An upper shelf carries the motor that turns a dispensing head. Datum: the head's vertical axis; x points away from the slide that carries it all.

- Four posts hold the shelf, with M6 threads at (-147, ±52) and (65, ±52) mm.
- Motor on top, shaft down, at x = -115 mm: pilot 70 mm, four M6 holes on a 90 mm circle. It must shift to tension its belt.
- A 24 mm spindle passes through at the axis.
- Two more posts stand on top at (0, ±35) mm, screwed with M6 from below.
- A 12 mm home switch hangs at (50, 0). It screws into the shelf by its M12 × 1 thread, and one nut on top locks it.
- Underneath, a stop dog swings on a 10 mm pin at (-26, 0). Screw heads (M5) at (-31, ±15.5) mm stop it.
- Loads: belt pull 450 N at peak; about 520 N on the dog.
- Room: the slide's face is at x = -167 mm. Cables pass 66 mm to either side.
- 60 a year.

Everything here is a hole in one flat plate, and the belt's tension and the stop's position depend on how those holes lie to each other. So it is one piece of 6061, 12 mm thick, milled in two set-ups.

It measures 238 × 122 mm. That leaves 4 mm to the slide's face, and the edges stay 5 mm inside the cables' centre lines. The corners have 8 mm radii.

The motor's pilot and its four screws sit in slots with 4 mm of travel along x, which tension the belt. The spindle gets a 32 mm hole, 4 mm clear all round.

The dog's pin turns in a bore reamed to 10 mm. Its two stop screws have M5 threads through the full 12 mm, 2.4 diameters, because they take the blow when the head overruns.

The screws for the two upper posts are sunk from below, so their heads don't reach down towards the belt.

CAD program (CadQuery, mm):

```python
"""Motor shelf. Here x = 0 is the slide's face, so the head's axis stands at x = 167; z = 0 is the underside."""

import math
import cadquery as cq

BOTH = (-1, 1)
CLEAR = {3: 3.4, 4: 4.5, 5: 5.5, 6: 6.6, 8: 9, 10: 11}
COUNTERBORE = {4: (8, 4.5), 5: (10, 5.5), 6: (11, 6.5)}  # diameter, depth
CAP_HEAD = {3: (5.5, 2.5), 4: (7, 3), 5: (8.5, 4), 6: (10, 5), 8: (13, 6), 10: (16, 8)}  # ISO 4762: head, key
BELT_PITCH = 5
MOTOR_PILOT = 70
MOTOR_PCD = 90
MOTOR_HOLE = MOTOR_PCD / 2 * math.sqrt(0.5)
MOTOR_TEETH = 20
SWITCH_D = 12
PLATE_T = 12
SLOT_TRAVEL = 4
C_X = 167
C_TEETH = 80
C_BELT = 100
UPPER_X = (4, 242)
UPPER_HALF = 61
UPPER_POSTS = [(x, s * 52) for x in (20, 232) for s in BOTH]
SWIVEL_POSTS = 35
C_SWITCH_AT = (50, 0)
C_DOG_X = C_X - 26
C_DOG_W = 8
C_DOG_SWING = 42
C_DOG_PIN = 10
C_DOG_STOP = 14


def grid(a, b, at=(0, 0)):
    return [(at[0] + s * a / 2, at[1] + t * b / 2) for s in BOTH for t in BOTH]


def belt_radius(teeth):
    return teeth * BELT_PITCH / (2 * math.pi)


def belt_span(big, teeth):
    """Centre distance of a belt of so many teeth round a big pulley and the motor's."""
    r1, r2, c = belt_radius(big), belt_radius(MOTOR_TEETH), teeth * BELT_PITCH / 4
    for _ in range(30):
        a = math.asin((r1 - r2) / c)
        c = (teeth * BELT_PITCH - r1 * (math.pi + 2 * a) - r2 * (math.pi - 2 * a)) / (2 * math.cos(a))
    return c


def dog_screw(s):
    """The stop screw that the dog's flank meets at the end of its swing to one side."""
    u, v, a = -C_DOG_STOP, -s * (C_DOG_W + CAP_HEAD[5][0]) / 2, math.radians(s * C_DOG_SWING)
    return C_DOG_X + u * math.cos(a) - v * math.sin(a), u * math.sin(a) + v * math.cos(a)


C_MOTOR_X = C_X - belt_span(C_TEETH, C_BELT)
C_DOG_SCREWS = [dog_screw(s) for s in BOTH]
MOTOR_HOLES = grid(2 * MOTOR_HOLE, 2 * MOTOR_HOLE, (C_MOTOR_X, 0))

shelf = (
    cq.Workplane("XY", origin=(UPPER_X[0], 0, 0))
    .box(UPPER_X[1] - UPPER_X[0], 2 * UPPER_HALF, PLATE_T, centered=(False, True, False))
    .edges("|Z")
    .fillet(8)
)

# A motor's pilot and screws, slotted to tension its belt.
shelf = (
    shelf.faces("<Z")
    .workplane(origin=(0, 0, 0))
    .pushPoints([(C_MOTOR_X, 0)])
    .slot2D(MOTOR_PILOT + 0.2 + SLOT_TRAVEL, MOTOR_PILOT + 0.2)
    .cutThruAll()
    .pushPoints(MOTOR_HOLES)
    .slot2D(CLEAR[6] + SLOT_TRAVEL, CLEAR[6])
    .cutThruAll()
)

shelf = (
    shelf.faces("<Z")
    .workplane(origin=(0, 0, 0))
    .pushPoints([(C_X, 0)])
    .hole(32)
    .pushPoints([(C_DOG_X, 0)])
    .hole(C_DOG_PIN)
    .pushPoints(C_DOG_SCREWS)
    .hole(5)
    .pushPoints([(C_X, s * SWIVEL_POSTS) for s in BOTH])
    .cboreHole(CLEAR[6], *COUNTERBORE[6])
    .pushPoints([(C_X + C_SWITCH_AT[0], C_SWITCH_AT[1])])
    .hole(SWITCH_D)
    .pushPoints(UPPER_POSTS)
    .hole(CLEAR[6])
)

result = shelf
```
